- Keeps two ball bearings apart on the shank of a robot's rod joint.
- Datum: the face of the first inner ring. The second inner ring's face must stand 26 mm from it.
- Shank: 10 h6, running through both bearings.
- The bearings are 10 x 22 x 6, and their inner rings measure 13.8 mm over the shoulder. The part turns with them inside a fixed 22 mm bore and may touch neither outer rings nor seals.
- An M5 screw squeezes rings and part together; allow for 5 kN.
- It moves with the arm, so mass counts.
- 480 a year.

All the clamp force between the two inner rings passes through this tube, so its ends must be parallel and its wall stiff enough. With 13 mm outside it bears on the inner rings and stays 0.4 mm inside their shoulders, clear of the seals. The bore is 10.1 mm, so it slides over the shank and leaves the centring to the bearings.

That gives a section of 52.6 mm². At 5 kN the stress is 95 MPa, which 7075-T6 takes at about a third of steel's weight. It is turned and drilled from bar, then faced to 26 mm against a stop. The second face is held parallel to the first within 0.05 mm, because a slanted end would tilt the rings.

The model, in CadQuery:

```python
"""Fork sleeve."""

import cadquery as cq

PAIR = 172
LUG_IN = 32
LUG_OUT = 66.5
FORK_BEARING, BEARING_FLANGE = (10, 22, 6), (25, 1.5)  # F6900, two in each lug; of its static 1270 N the drives' peak asks 840 N across and 310 N along
FORK_SHOULDER = 13
FORK_SEAT_Z = LUG_OUT + BEARING_FLANGE[1] - PAIR / 2
FLANGE_GAP = 0.5
FORK_CLAMP_Z = LUG_IN - FLANGE_GAP - BEARING_FLANGE[1] - PAIR / 2
SLEEVE_BORE, SLEEVE_L = FORK_BEARING[0] + 0.1, FORK_SEAT_Z - FORK_CLAMP_Z - 2 * FORK_BEARING[2]


sleeve = (
    cq.Workplane("XY")
    .circle(FORK_SHOULDER / 2)
    .circle(SLEEVE_BORE / 2)
    .extrude(SLEEVE_L)
)

result = sleeve
```
